Seven lines leave a cast hood on a robot's turntable through a notch in its 5 mm wall. Close that notch round them against dust, oil mist and splashes (IP54).

Measured from the middle of the notch's bottom edge, it is 29 mm wide at the bottom and 26 mm at the top, 51 mm high, with 3 mm radii in the top corners. Cables of 9, 10 and 9 mm pass 6 mm to the right of the middle, at heights of 8.8, 20.8 and 32.8 mm. Lines of 6, 6, 8 and 6 mm pass 6 mm to the left, at 8.8, 20.8, 32.8 and 44.8 mm.

The harness comes tested, with plugs far larger than the cables, and they stay on. Nothing moves here in service. Volume: 300 a year.

The plugs can't pass holes of cable size, so the seal has to open sideways. I cut it flat from 5 mm nitrile sheet, which stands oil mist and fills the wall's thickness. A moulded grommet would need a tool for 300 pieces a year; a laser needs none.

The outline is the notch itself. Each hole has the diameter of its cable, and a 0.15 mm slit runs from it to the nearer side. The rubber is bent open, the cable laid in, and the slit closes again. Since nothing moves here, the slits and the outer edge can be glued at assembly, which they need for IP54. So do the holes: cut to the cable's own size, they don't squeeze it, and a cable a few tenths thin would leave a gap. Each hole is coated with an elastic, gap-filling glue before its cable is laid in.

The thinnest rubber between two holes is 12 - (10 + 9)/2 = 2.5 mm. From the 10 mm hole to the side it is 2.9 mm, enough to handle without tearing.

The model, in FreeCAD:

```python
"""Harness grommet. Shuts the hood's notch round each cable. A slit from the side to each hole lets the finished harness in, and is glued shut with it."""

import FreeCAD as App
import Part
from FreeCAD import Vector

GASKET_FITTED = 1.2
DISC_SEAT = 274
HOOD_FOOT = DISC_SEAT + GASKET_FITTED
HOOD_NOTCH_R, HOOD_NOTCH, GROMMET_T, SLIT = 123, (27, 51), 5, 0.15  # where the harness leaves the hood
LANES = [(129, (9, 10, 9)), (117, (6, 6, 8, 6))]  # radius, and the cables of the power and the signal lane from the lowest up
LANE_Z, LANE_PITCH = DISC_SEAT + 10, 12

NOTCH = [(-HOOD_NOTCH[0] / 2 - 1, 0), (HOOD_NOTCH[0] / 2 + 1, 0), (HOOD_NOTCH[0] / 2 - 0.5, HOOD_NOTCH[1]), (0.5 - HOOD_NOTCH[0] / 2, HOOD_NOTCH[1])]
GROMMET_HOLES = [(d, (r - HOOD_NOTCH_R, LANE_Z - HOOD_FOOT + k * LANE_PITCH)) for r, sizes in LANES for k, d in enumerate(sizes)]


def harness_grommet_blank():
    points = [Vector(x, y, 0) for x, y in NOTCH]
    blank = Part.Face(Part.makePolygon(points + points[:1])).extrude(Vector(0, 0, GROMMET_T))
    corners = [e for e in blank.Edges
               if abs(e.CenterOfMass.y - HOOD_NOTCH[1]) < 0.01 and abs(e.CenterOfMass.z - GROMMET_T / 2) < 0.01]
    blank = blank.makeFillet(3, corners)
    return blank.cut([Part.makeCylinder(d / 2, GROMMET_T, Vector(x, y, 0)) for d, (x, y) in GROMMET_HOLES])


slits = []
for _, (x, y) in GROMMET_HOLES:
    start = x if x > 0 else x - HOOD_NOTCH[0] / 2
    slits.append(Part.makeBox(HOOD_NOTCH[0] / 2, SLIT, GROMMET_T, Vector(start, y - SLIT / 2, 0)))

grommet = harness_grommet_blank().cut(slits)

result = grommet
Part.show(result)
```
